In a servo's gear train this wheel is driven by an 11-tooth pinion, module 0.3, 20°, shift 0.45, at 9.2 mm centres, with a reduction of 50:11, and it turns a 10-tooth pinion of module 0.4, 20°, shift 0.4, on its own axis with 0.2 N·m at stall. Heights count from the wheel's lower face: a fixed hood, 5.9 across up to 1.25 and 4.6 across up to 3.9, stands inside it on the axis, its own pinion rests on the hood with the teeth turned down to 4.4 from 3.9 to 5.6, and on the neighbouring axis another wheel ends 0.3 below and a 6.4 mm pinion begins at 1.6. The gear can rise by 0.2, runs in grease, and is needed 50,000 times a year.

The teeth must mesh low down while the torque leaves above the hood, so the wheel becomes a bell. It is turned from brass rod in one holding, which keeps bore and rim true to each other, then broached and hobbed.

The toothed rim is 1.3 wide. With the gear fully risen, that still leaves 0.1 under the neighbouring pinion. At stall the rim carries 0.2 N·m / 7.5 mm = 27 N.

The bell is 9.6 outside and 6.8 inside, so it clears the hood by over 0.4 a side. Its inside is 4 deep, 0.1 more than the hood's height, so the pinion rests on the hood and the bell does not rub. The 1.6 of metal left at the top has a hole with the pinion's own tooth form, 0.015 under size on the diameter, so the teeth key the two together.

CAD program (CadQuery, mm):

```python
"""Second wheel. A bell that covers the fixed hood."""

from math import acos, cos, pi, radians, sin, tan
import cadquery as cq


class Gear:
    def __init__(self, module, teeth, shift, thinning, addendum=1):
        self.module = module
        self.teeth = teeth
        self.shift = shift
        self.thinning = thinning
        self.addendum = addendum


PRESSURE_ANGLE = 20
PINION_1, WHEEL_2 = Gear(0.3, 11, 0.45, 0.015), Gear(0.3, 50, -0.3, 0.035)
PINION_2 = Gear(0.4, 10, 0.4, 0.015)
PINION_3 = Gear(0.5, 10, 0.4, 0.01)


def pitch_d(gear):
    return gear.module * gear.teeth


def tip_d(gear):
    return gear.module * (gear.teeth + 2 * gear.addendum + 2 * gear.shift)


def root_d(gear):
    return gear.module * (gear.teeth - 2.5 + 2 * gear.shift)


WHEEL_2_W = 1.3
BELL_D = 9.6
BELL_H = 5.6
BELL_BORE = 6.8
BELL_DEPTH = 4
STUB_2_D = 4.4
KEY_BORES = {PINION_1: 3.1, PINION_2: 3.6, PINION_3: 4.6}  # drilled before the keys are broached
PRESS = 0.015
LEAD_IN = 0.3


def polar(radius, angle):
    return radius * cos(angle), radius * sin(angle)


def toothed(gear, outside=None, inside=None):
    """Involute teeth between two diameters; one tooth stands on +x."""
    tip, root, angle = (outside or tip_d(gear)) / 2, (inside or root_d(gear)) / 2, radians(PRESSURE_ANGLE)
    base, pitch = pitch_d(gear) / 2 * cos(angle), 2 * pi / gear.teeth
    thickness = gear.module * (pi / 2 + 2 * gear.shift * tan(angle)) - gear.thinning

    def half(r):
        roll = acos(min(base / r, 1))
        return thickness / pitch_d(gear) + tan(angle) - angle - tan(roll) + roll

    foot = base if base > root + 0.03 else root
    radii = [foot + (tip - foot) * k / 4 for k in range(5)]
    outline = cq.Workplane("XY").moveTo(*polar(root, -half(root)))
    for k in range(gear.teeth):
        mid = k * pitch
        if foot > root:
            outline = outline.lineTo(*polar(foot, mid - half(foot)))
        outline = (
            outline.spline([polar(r, mid - half(r)) for r in radii])
            .threePointArc(polar(tip, mid), polar(tip, mid + half(tip)))
            .spline([polar(r, mid + half(r)) for r in reversed(radii)])
        )
        if foot > root:
            outline = outline.lineTo(*polar(root, mid + half(root)))
        outline = outline.threePointArc(polar(root, mid + pitch / 2), polar(root, mid + pitch - half(root)))
    return outline.close()


def keyed_hole(pinion, stub_d):
    """The hole in a wheel that grips the turned-down teeth of its pinion."""
    return toothed(pinion, stub_d - PRESS, KEY_BORES[pinion])


def lead_in_hole(d, depth):
    """A hole that rises from z = 0, with a lead-in at its mouth."""
    return (
        cq.Workplane("XZ")
        .polyline([(0, 0), (d / 2 + 0.6 * LEAD_IN, 0), (d / 2, LEAD_IN), (d / 2, depth), (0, depth)])
        .close()
        .revolve(360, (0, 0, 0), (0, 1, 0))
    )


result = (
    toothed(WHEEL_2)
    .extrude(WHEEL_2_W)
    .faces(">Z")
    .workplane(origin=(0, 0, 0))
    .circle(BELL_D / 2)
    .extrude(BELL_H - WHEEL_2_W)
    .faces(">Z")
    .edges()
    .chamfer(LEAD_IN)
    .cut(lead_in_hole(BELL_BORE, BELL_DEPTH))
    .cut(keyed_hole(PINION_2, STUB_2_D).extrude(BELL_H))
)
```
